An animatronic dinosaur has three fingers on each hand, and each ends in one of these, so 36 are needed a year. Inside the finger runs a 16 mm steel rod. Measured from the finger's last joint, the rod ends 18 mm ahead and the finger's rounded soft tip, 61 to 68 mm across, ends 14 mm ahead; the foam is shaped afterwards to suit whatever sits in it. The claw should show at least 140 mm, hooked downwards. The arms swing gently in a show, and the worst load is a 100 N knock at the tip during transport.

A curved, tapering shape with a blind hole, 36 times a year, is a job for resin printing: there is no tool to make, and the surface is smooth enough to paint.

The claw starts 12 mm behind the joint and reaches about 164 mm ahead of it, so some 150 mm shows. It is 52 mm deep and 37 mm wide at the root, slimmer than the fingertip, so the foam closes round it. The tip drops 61 mm and ends blunt. Sections about 20 mm apart miss a rounding of 3 mm: from the last one, 13 mm deep and 9 mm wide, the claw would run straight to a sharp point. So the last 10 mm of that point is left off, and the new end has closer sections of its own, which round it over its last 3 mm.

The hole is 16.2 mm across and runs 1 mm past the rod's end, which leaves room for glue. About 30 mm of claw grips the rod, with 10 mm of resin beside it.

The knock bends the slim outer part most. At 10 mm from the tip a pointed claw is only 6.9 mm deep and 4.9 mm wide, and 100 N × 10 mm gives about 65 MPa sideways, as much as common printed resin bears. Nearer the tip it is more, so a point snaps off, and until then it can stab a hand. On the blunt claw the worst place is 5 mm from the end, where it is 10.3 mm deep and 7.4 mm wide: 100 N × 5 mm gives about 10 MPa.

The model, in FreeCAD:

```python
"""Hand claw."""

import math

import FreeCAD as App
import Part
from FreeCAD import Vector


def digit(*joints, thick=1.0):
    """Rows (ax, az, bx, bz, half width) for a claw from (x, z, radius), each square to the line through them."""
    rows = []
    for k, (x, z, r) in enumerate(joints):
        a, b = joints[max(k - 1, 0)], joints[min(k + 1, len(joints) - 1)]
        angle = math.atan2(b[1] - a[1], b[0] - a[0]) + math.pi / 2
        dx, dz = r * math.cos(angle), r * math.sin(angle)
        rows.append((x - dx, z - dz, x + dx, z + dz, r * thick))
    return rows


HAND_CLAW = digit((-12, 0, 26), (35, 0, 27), (85, -10, 21), (130, -32, 13), (168, -64, 3), thick=0.72)
GRID = (10, 6)  # facets along the body and round half of it
DOME = 3  # how deep the tip is rounded
CLAW_CUT = 10  # so much of its point is left off


def middle(row):
    return (row[0] + row[2]) / 2, (row[1] + row[3]) / 2


def closed(rows):
    """The rows with a dome added at the tip."""
    last = rows[-1]
    x, z = middle(last)
    span = math.dist(last[:2], last[2:4])
    dx, dz = (last[3] - last[1]) / span, (last[0] - last[2]) / span
    rows = list(rows)
    for angle in map(math.radians, (30, 60, 90)):
        f, out = round(math.cos(angle), 9), DOME * math.sin(angle)
        ends = [c + (v - c) * f + d * out for v, c, d in zip(last, (x, z, x, z), (dx, dz, dx, dz))]
        rows.append((*ends, last[4] * f))
    return rows


def stations(rows, count):
    """Rows at even steps, on curves that pass through the given rows and never overshoot them."""
    rows = closed(rows)
    steps = [(math.dist(a[:2], b[:2]) + math.dist(a[2:4], b[2:4]) + math.dist((*middle(a), a[4]), (*middle(b), b[4]))) / 3
             for a, b in zip(rows, rows[1:])]
    runs = [0]
    for step in steps:
        runs.append(runs[-1] + step)
    rates = [[(v - u) / h for u, v in zip(a, b)] for a, b, h in zip(rows, rows[1:], steps)]
    slopes = [rates[0]]
    for a, b in zip(rates, rates[1:]):
        slopes.append([2 * p * q / (p + q) if p * q > 0 else 0 for p, q in zip(a, b)])
    slopes.append(rates[-1])

    out = []
    for i in range(count + 1):
        run = runs[-1] * i / count
        k = min(sum(run >= r for r in runs[1:]), len(steps) - 1)
        t, h = (run - runs[k]) / steps[k], steps[k]
        out.append([(1 + 2 * t) * (1 - t) ** 2 * a + t * (1 - t) ** 2 * h * p + t * t * (3 - 2 * t) * b + t * t * (t - 1) * h * q
                    for a, b, p, q in zip(rows[k], rows[k + 1], slopes[k], slopes[k + 1])])

    # even steps skip its rounding and end in a point, so the blunt end has sections of its own
    root, tip = out[-2:]
    share = 1 - (CLAW_CUT + DOME) / math.dist(middle(root), middle(tip))
    end = [u + (v - u) * share for u, v in zip(root, tip)]
    return out[:-1] + closed([root, end])[1:]


def outline(row, side, count):
    """Points round one side of an elliptic section, from a to b."""
    x, z = middle(row)
    points = []
    for j in range(count + 1):
        c, s = -math.cos(math.pi * j / count), round(math.sin(math.pi * j / count), 9)
        point = (x + (row[2] - row[0]) / 2 * c, side * row[4] * s, z + (row[3] - row[1]) / 2 * c)
        points.append(tuple(round(p, 4) for p in point))
    return points


def facets(rows, grid):
    """The corners of every face of the form, in order round its outward normal."""
    count, around = grid
    sections = stations(rows, count)
    faces = []
    for side in (1, -1):
        rings = [outline(row, side, around) for row in sections]
        for a, b in zip(rings, rings[1:]):
            for j in range(around):
                faces.append((a[j], a[j + 1], b[j + 1])[::side])
                faces.append((a[j], b[j + 1], b[j])[::side])
    faces.append(outline(sections[0], -1, around) + outline(sections[0], 1, around)[::-1])
    faces = [list(dict.fromkeys(face)) for face in faces]
    return [corners for corners in faces if len(corners) > 2]


def sculpt(rows, grid):
    """The form as a solid, lofted in flat facets; the claw's are about 20 mm long, and shorter at its tip"""
    faces = []
    for corners in facets(rows, grid):
        points = [Vector(*p) for p in corners]
        faces.append(Part.Face(Part.makePolygon(points + points[:1])))
    return Part.makeSolid(Part.Shell(faces))


FINGER_ROD = 16
CLAW_PIN = 18

claw = sculpt(HAND_CLAW, GRID)
bore = Part.makeCylinder(FINGER_ROD / 2 + 0.1, 50, Vector(CLAW_PIN + 1, 0, 0), Vector(-1, 0, 0))

result = claw.cut(bore)
Part.show(result)
```
